A small survey aircraft cools its radio board with a fan. The fan's air must pass through a heat sink and leave through the deck without wetting the boards beside it. Design the duct between them.

Datum: the fan's axis at its upper face; z up, y toward the boards.

- Fan: 40 x 40 mm, bore 37.4 mm, four holes on a 32 mm square, sealed to IP55.
- Heat sink: 40 mm wide, z = 16 to 66. Its base lies at y = 20.2, its fin tips at y = 6.2, and the air flows upward between the fins.
- Outlets: two collars hang from the deck, 20.6 x 19.8 mm outside, centred at x = ±19.5, y = 8.6. They end at z = 110.9; the deck's underside is at 118.9.
- A 5 mm square bar crosses along y between the collars, at x = -6.5 to -1.5, z = 104 to 109.
- Above z = 80, stay behind y = -4.5.
- Outdoor air, -20 to 50 °C, with some rain through the outlets.
- 100 a year.

The duct has to go from a square fan to a shallow heat sink and then fork round a bar. That is a closed, twisted shape, and at 100 a year I sinter it in PA12 with 1.2 mm walls.

It starts as a square of the fan's size and flattens to a channel 43 mm wide and 15 mm deep. The channel's back is open over the sink's length, so the fins stand inside it. Sides and fin tips have 0.3 mm of play, which leaves the air little way round the fins.

Above the sink it widens into two chimneys. Between them runs a trough 15 mm wide, whose floor lies 1.5 mm under the bar. The chimneys end 5.6 mm above the collars' lower edges, outside them. Rain from the deck therefore drips into the duct and not straight onto the boards. But water that runs down the duct's back wall could creep out through the 0.3 mm gap round the sink's base, and wet the radio board. So a 1.5 mm bead of neutral-cure silicone is laid round the foot of the base, and the duct is slid onto the sink from the front while the bead is wet, which fills the gap. The bead needs a day to cure before the aircraft goes out in rain. It must be cut when the duct comes off, and laid afresh.

Sintered parts scatter by about 0.3 mm. A back wall in line with the channel's would leave the collars only 0.2 mm of play. From z = 95.5 upward it therefore stands 0.3 mm further back, and the collars have 0.5 mm on every side.

Four 7 mm bosses with 2.3 mm pilot holes stand over the fan's holes, so the same screws hold fan and duct.

The model, in build123d:

```python
"""Air duct. Stands on the fan, and leads all of its air through the heat sink's fins to the deck's outlets. The square bar lies in the trough between its chimneys.
The origin is the aircraft's: the brief's datum lies at (0, -98, 22.5)."""

from build123d import *

SIDES = (1, -1)  # the aircraft's left and right
BOARD_T = 1.6
FRAME_H = 25
FAN_Y = -98
FAN_SIZE = 40
FAN_T = 10
FAN_PITCH = 32
STACK_Z = 63.5
POWER_Y = -38
STANDOFFS = (20, 12)
FLIGHT_Y = POWER_Y - BOARD_T - STANDOFFS[0]
VISION_Y = FLIGHT_Y - BOARD_T - STANDOFFS[1]
SINK_W = 40
SINK_H = 14
SINK_L = 50
CAN_T = 3
DUCT_WALL, DUCT_PLAY, DUCT_TOP, CHIMNEY_Z, CHIMNEY_Y, CHIMNEY_X, TROUGH_Z = 1.2, 0.3, 139, 118, -101, (7.5, 31.5), 125
CUT = Mode.SUBTRACT
Z = Vector(0, 0, 1)
FROM_BASE = (Align.CENTER, Align.CENTER, Align.MIN)


def rod(at, along, d, length, mode=Mode.ADD):
    with Locations(Plane(at, z_dir=along)):
        Cylinder(d / 2, length, align=FROM_BASE, mode=mode)


def bore(at, along, d, length):
    rod(at, along, d, length, CUT)


def block(xs, ys, zs, mode=Mode.ADD):
    with Locations(tuple(sum(span) / 2 for span in (xs, ys, zs))):
        Box(*(abs(span[1] - span[0]) for span in (xs, ys, zs)), mode=mode)


def about(middle, size):
    return middle - size / 2, middle + size / 2


def pad(centre, width, length, radius, plane=Plane.XY):
    with BuildSketch(plane) as sketch:
        with Locations(centre):
            RectangleRounded(width, length, radius)
    return sketch.sketch


FAN_HOLES = [(side * FAN_PITCH / 2, end * FAN_PITCH / 2) for side in SIDES for end in SIDES]
FRAME_TOP = FRAME_H / 2
CAN_Y = VISION_Y - BOARD_T - CAN_T

wall, seat, (low, high) = DUCT_WALL, FRAME_TOP + FAN_T, about(STACK_Z, SINK_L + 2 * DUCT_PLAY)
half, front, back = SINK_W / 2 + DUCT_PLAY + wall, CAN_Y - SINK_H - DUCT_PLAY - wall, CAN_Y - DUCT_PLAY
rows = [(seat, FAN_SIZE / 2, FAN_Y - FAN_SIZE / 2), (seat + 2, FAN_SIZE / 2, FAN_Y - FAN_SIZE / 2), (low, half, front), (high + 4, half, front), (CHIMNEY_Z, CHIMNEY_X[1], CHIMNEY_Y), (DUCT_TOP, CHIMNEY_X[1], CHIMNEY_Y)]
rear = lambda z: CAN_Y if z >= CHIMNEY_Z else back  # the chimneys reach further back than the channel, so that the collars have equal play all round
section = lambda z, x, y, inset: pad((0, (y + rear(z)) / 2), 2 * (x - inset), rear(z) - y - 2 * inset, 1.5 - inset, Plane.XY.offset(z))
with BuildPart() as duct:
    loft([section(*r, 0) for r in rows], ruled=True)
    loft([section(z - 0.9 * (seat < z <= low), x, y, wall) for z, x, y in rows], ruled=True, mode=CUT)
    block(about(0, 2 * (CHIMNEY_X[0] + wall)), (CHIMNEY_Y + wall / 2, CAN_Y - wall / 2), (TROUGH_Z - wall, DUCT_TOP))
    block(about(0, 2 * CHIMNEY_X[0]), (CHIMNEY_Y, CAN_Y), (TROUGH_Z, DUCT_TOP), CUT)
    block(about(0, 2 * (half - wall)), (back - 2 * wall, back), (low, high), CUT)  # for the sink's base; silicone fills the gap round it
    for x, y in FAN_HOLES:
        rod((x, FAN_Y + y, seat), Z, 7, 8)
        bore((x, FAN_Y + y, seat), Z, 2.3, 6.8)

result = duct.part
```
